This is the beam of a quadcopter's front arm. It runs from the fold pivot, our datum, to the motor, whose axis is 116 mm out.

At the root it lies between two flat plates 10 mm apart. An upright 4.46 mm pivot sleeve passes through it at 0 and a 4.46 mm post at 18.2 mm; both need a close fit. A latch bush, 6.6 mm across, stands 18.5 mm behind the pivot. With the arm open, an upright 2 mm pin can be put through the body's plates, the root plates and the beam, 8.3 mm behind the pivot. Two upright 4.5 mm posts, bonded in at 92 and 99 mm, carry the motor. The motor's screw heads hang down to the beam's level and reach 12.35 mm inward from its axis. A leg bracket lays a 3.2 mm bar across the top at 76.5 mm and must not creep along. Motor leads are tied alongside.

The rotor lifts with 10 N. Two per craft, 2,000 a year.

A closed section suits an arm that is bent and twisted, and the root plates set its height. I saw 115 mm of 10 x 10 mm phenolic laminate tube with 0.75 mm walls. It starts 11.5 mm behind the pivot, clear of the latch bush, and ends 12.5 mm short of the motor's axis, just clear of the screw heads.

The worst section is at the pivot hole: 10 N x 116 mm / 48 mm³ = 24 MPa, which the tube bears. It bends up about 1.9 mm at full thrust, taking 7 GPa. That is soft, and woven carbon-epoxy of the same size would cure it.

All upright holes are made in one jig. Those for sleeve and root post are reamed to 4.5 mm. The motor's posts get 4.6 mm, which leaves room for adhesive. A cross groove 0.3 mm deep keeps the leg bracket's bar in place, and a 2 mm cross hole at 62 mm takes the tie for the leads.

CAD program (CadQuery, mm):

```python
"""Front tube."""

import cadquery as cq

TUBE, TUBE_WALL = 10, 0.75
POST_HOLE = 4.6
POST_FRONT = (81, 21.5)
FRONT = dict(pivot=(83.5, 45), heading=58.5, reach=116, fold=123.2, hand=1, spring_post=POST_FRONT, stop_post=POST_FRONT, lever=20, heel=7)
TUBE_TAIL, TUBE_END = 11.5, 12.5  # behind the pivot; short of the motor's axis
TUBE_BORE, TUBE_HOLE = TUBE - 2 * TUBE_WALL, 4.5  # the holes for root post and sleeve are reamed
ROOT_SCREW = 18.2
PIN_X, PIN_D = -8.3, 2  # pin hole through the plates and the open arm
SEAT_SCREWS = (-24, -17)  # their heads clear a 28 mm motor
LEG_X = -39.5
CLAMP_SEAT, CLAMP_SEAT_R = 0.3, 2  # the upper spacer lies in a cross groove, which holds the bracket along the tube
TIE_X, TIE_D = -54, 2  # cross hole in the tube


def tube_holes(arm):
    """Upright holes of an arm's tube: x, diameter."""
    return [(PIN_X, PIN_D), (0, TUBE_HOLE), (ROOT_SCREW, TUBE_HOLE), *[(arm["reach"] + x, POST_HOLE) for x in SEAT_SCREWS]]


arm = FRONT
length = TUBE_TAIL + arm["reach"] - TUBE_END

section = cq.Workplane("YZ", origin=(-TUBE_TAIL, 0, 0))
tube = section.rect(TUBE, TUBE).extrude(length).edges("|X").fillet(TUBE_WALL)
tube = tube.cut(section.rect(TUBE_BORE, TUBE_BORE).extrude(length, combine=False))
for x, d in tube_holes(arm):
    tube = tube.cut(cq.Workplane("XY").moveTo(x, 0).circle(d / 2).extrude(TUBE, both=True))
tube = tube.cut(cq.Workplane("XZ").moveTo(arm["reach"] + TIE_X, 0).circle(TIE_D / 2).extrude(TUBE, both=True))
tube = tube.cut(
    cq.Workplane("XZ")
    .moveTo(arm["reach"] + LEG_X, TUBE / 2 - CLAMP_SEAT + CLAMP_SEAT_R)
    .circle(CLAMP_SEAT_R)
    .extrude(TUBE, both=True)
)

result = tube
```
